This screw tightens a box clamp on cables up to 240 mm². It turns in place against a steel plate and draws the box toward the installer.

Heights are above that plate, on the screw's axis:

- The box has an M12 × 1.75 thread, 17 mm long. Its roof's underside travels from 1.5 mm to 24 mm, so the thread's top reaches 41 mm.
- A plastic hood lies in front. Its 12.7 mm bore ends in a shoulder at 43.8 mm, and beyond that only a 7.5 mm hole remains for the key.
- Tightening torque is 14 N·m.
- The screw must never come out of the box, nor push against the hood when the clamp is opened fully.
- Inside, the box is 31 mm wide.

A year's production takes 120,000 screws.

The box's thread climbs to 41 mm and the hood's shoulder is at 43.8 mm, so the screw is 43 mm long. The box stays on full thread through its whole travel, and 0.8 mm remains free in front.

The key must pass a 7.5 mm hole. A 6 mm hexagon measures 6.9 mm over its corners and passes; a 7 mm one, at 8.1 mm, does not. The socket is 8 mm deep.

At 14 N·m the pull is about 5.8 kN, or 69 MPa on the thread's 84 mm². Cold-headed 23MnB4 with a rolled thread carries that easily and suits the volume.

At the inner end is a foot, 15 mm across and 1.5 mm thick. It cannot pass the thread, and it stops against the roof when the clamp is wide open. It starts as a 9.5 mm stub that goes through the box's thread and is upset inside.

The part in FreeCAD (millimetres):

```python
"""Clamp screw. z = 0 is its socket end, toward the installer; the steel plate lies at z = -43."""

import math

import FreeCAD as App
import Part
from FreeCAD import Vector

CLAMP_M = 12
CLAMP_SCREW = 43
CLAMP_KEY = 6
KEY_DEPTH = 8
FOOT_D = 15
FOOT_T = 1.5

foot = FOOT_D

# Its stub is upset inside the box to a foot, which stops it against the box's roof, wide open, before it meets the hood
shank = CLAMP_SCREW - FOOT_T
down = Vector(0, 0, -1)
screw = Part.makeCylinder(CLAMP_M / 2, shank, Vector(0, 0, 0), down)
screw = screw.fuse(Part.makeCylinder(foot / 2, FOOT_T * (FOOT_D / foot) ** 2, Vector(0, 0, -shank), down))

corner = CLAMP_KEY / 2 / math.cos(math.radians(30))
points = [
    Vector(corner * math.cos(math.radians(60 * i)), corner * math.sin(math.radians(60 * i)), 0)
    for i in range(6)
]
key = Part.Face(Part.makePolygon(points + points[:1])).extrude(Vector(0, 0, -KEY_DEPTH))
screw = screw.cut(key).removeSplitter()

result = screw
Part.show(result)
```
